One mop of our robot vacuum swings 51° outward on an arm. This gear moves the arm, yet must let it fold inward when it is knocked.

Heights are from the top of the arm's tube, angles anticlockwise from the line to the pinion, seen from above with the arm in. The gear turns on a fixed post, 7.4 mm thick tapering to 7.3, under a washer at 5.1 mm. The pinion has 12 teeth, module 0.8, shift +0.3, at 28.8 mm; we need 5:1.

The arm carries an upright dog, about 4.4 mm thick, at 14 mm radius and 229°, up to -0.2 mm. The gear must push it inward from the larger angle. Going outward, a torsion spring below pulls the arm along. Its upper leg, at -3.3 mm, bears on the gear at the same radius. The coil's outer radius is 8.5 mm.

Peak torque 0.7 Nm; damp; 300,000 a year.

The gear slides on a plastic post without oil, so it is acetal, moulded in one piece with its dog.

At 5:1 it would have 60 teeth, but 51° of swing needs only a few. Twelve teeth cover 72°, with one to spare at each end. At 0.7 Nm a tooth carries 0.7/0.024 = 29 N over a face of 4.8 mm.

The dog is a 4.4 mm pin at 14 mm radius and 247°, where it just touches the arm's dog. It hangs 8.6 mm down, past the spring's upper leg. When the arm is jammed it takes 0.7/0.014 = 50 N. Half way down that bends it with 50 × 4.3/8.4 = 26 MPa, and right at the tip with 51 MPa, still below acetal's yield of about 65 MPa.

The bore of 7.65 mm leaves about 0.3 mm on the post. Between hub and teeth the plate is sunk by 2.4 mm, half its thickness, so that the toothed rim cools evenly.

The part in FreeCAD (millimetres):

```python
"""Mop sector gear. The top of the arm's tube is at z = 65.5, and x points to the pinion; only MOP_SAVER's angle and MOP_MESH, the way to the pinion, are counted from the robot's right."""

import math
import FreeCAD as App
import Part
from FreeCAD import Vector


def polar(r, angle, centre=(0, 0)):
    return centre[0] + r * math.cos(math.radians(angle)), centre[1] + r * math.sin(math.radians(angle))


SHIFT, BACKLASH = 0.3, 0.16  # in modules
SWING_MODULE = 0.8
SWING_SECTOR = 60
SECTOR_Z = 65.6
SECTOR_TOP = 70.4


class Saver:
    """A torsion spring that holds an arm's dog against its sector's, so that the arm gives way to a knock"""

    def __init__(self, z, dog_r, angle):
        self.z = z  # of its lower leg
        self.dog_r = dog_r
        self.angle = angle  # at which the two dogs touch

    def dog_angle(self):
        return math.degrees(math.asin(DOG_D / 2 / self.dog_r))


DOG_D = 4.4
MOP_SAVER = Saver(55, 14, 205)
MOP_SWING = 51
MOP_MESH = -33
MOP_POST_D = 8


def outline(*steps):
    """A closed outline: a point is reached by a line, a pair of points by an arc through the first."""
    edges, here = [], steps[0]
    for step in (*steps[1:], steps[0]):
        curved = isinstance(step[0], tuple)
        there = step[1] if curved else step
        if math.dist(here, there) > 1e-6:
            start, end = Vector(*here, 0), Vector(*there, 0)
            curve = Part.Arc(start, Vector(*step[0], 0), end) if curved else Part.LineSegment(start, end)
            edges.append(curve.toShape())
        here = there
    return Part.Face(Part.Wire(edges))


def hull(a, ra, b, rb):
    """Two circles and the tangents between them."""
    way = math.degrees(math.atan2(b[1] - a[1], b[0] - a[0]))
    off = math.degrees(math.acos((ra - rb) / math.dist(a, b)))
    return outline(polar(ra, way + off, a), (polar(ra, way + 180, a), polar(ra, way - off, a)), polar(rb, way - off, b), (polar(rb, way, b), polar(rb, way + off, b)))


def wedge(r, a0, a1, centre=(0, 0)):
    return outline(centre, polar(r, a0, centre), (polar(r, (a0 + a1) / 2, centre), polar(r, a1, centre)))


def involute(module, count, shift, phase=0):
    """A spur gear of 20 degrees with a tooth at the angle phase."""
    pressure, pitch_r = math.radians(20), module * count / 2
    base_r, tip_r, root_r = pitch_r * math.cos(pressure), pitch_r + module * (1 + shift), pitch_r - module * (1.25 - shift)
    roll = lambda a: math.tan(a) - a
    half = lambda r: math.degrees((math.pi / 2 + 2 * shift * math.tan(pressure) - BACKLASH / 2) / count + roll(pressure) - roll(math.acos(min(base_r / r, 1))))
    foot_r = base_r if base_r > root_r + 0.1 else root_r
    mid_r, steps = 0.55 * foot_r + 0.45 * tip_r, []
    for k in range(count):
        at = lambda r, side, a=phase + 360 * k / count: polar(r, a + side * half(r))
        steps += [at(root_r, -1), at(foot_r, -1), (at(mid_r, -1), at(tip_r, -1)), at(tip_r, 1), (at(mid_r, 1), at(foot_r, 1)), at(root_r, 1)]
    return outline(*steps)


def prism(face, z0, z1):
    """The face drawn from z0 to z1."""
    return face.translated(Vector(0, 0, z0)).extrude(Vector(0, 0, z1 - z0))


def disc(d, z0, z1):
    return Part.makeCylinder(d / 2, z1 - z0, Vector(0, 0, z0))


def sector_plan(swing, hub_d):
    """Teeth over the swing, with a gap on the line to the pinion, which is x."""
    teeth = prism(involute(SWING_MODULE, SWING_SECTOR, -SHIFT, 180 / SWING_SECTOR), SECTOR_Z, SECTOR_TOP)
    step = 360 / SWING_SECTOR
    swung = prism(wedge(30, -step * (math.ceil(swing / step) + 1), 2 * step), SECTOR_Z, SECTOR_TOP)
    return teeth.common(swung).fuse(disc(hub_d, SECTOR_Z, SECTOR_TOP))


def sector(swing, saver, mesh, hub_d, bore):
    """It turns freely on its bore, and drives the arm by the dog under it."""
    dog = polar(saver.dog_r, saver.angle + saver.dog_angle() - mesh)
    arm = prism(hull((0, 0), hub_d / 2 - 2, dog, DOG_D / 2 + 0.3), SECTOR_Z, SECTOR_TOP)
    gear = sector_plan(swing, hub_d).fuse(arm).removeSplitter()

    dog_h = SECTOR_Z - (saver.z + 2)
    dog_end_r = DOG_D / 2 - dog_h * math.tan(math.radians(0.5))
    gear = gear.fuse(Part.makeCone(DOG_D / 2, dog_end_r, dog_h, Vector(*dog, SECTOR_Z), Vector(0, 0, -1)))

    gear = gear.cut(disc(bore, SECTOR_Z - 1, SECTOR_TOP + 1))
    pocket = prism(wedge(21, -swing - 1, 7), SECTOR_TOP - 2.4, SECTOR_TOP + 1)
    pocket = pocket.cut(disc(hub_d + 1, SECTOR_TOP - 3.4, SECTOR_TOP + 2))
    return gear.cut(pocket).removeSplitter()


result = sector(MOP_SWING, MOP_SAVER, MOP_MESH, 16, MOP_POST_D - 0.35)
Part.show(result)
```
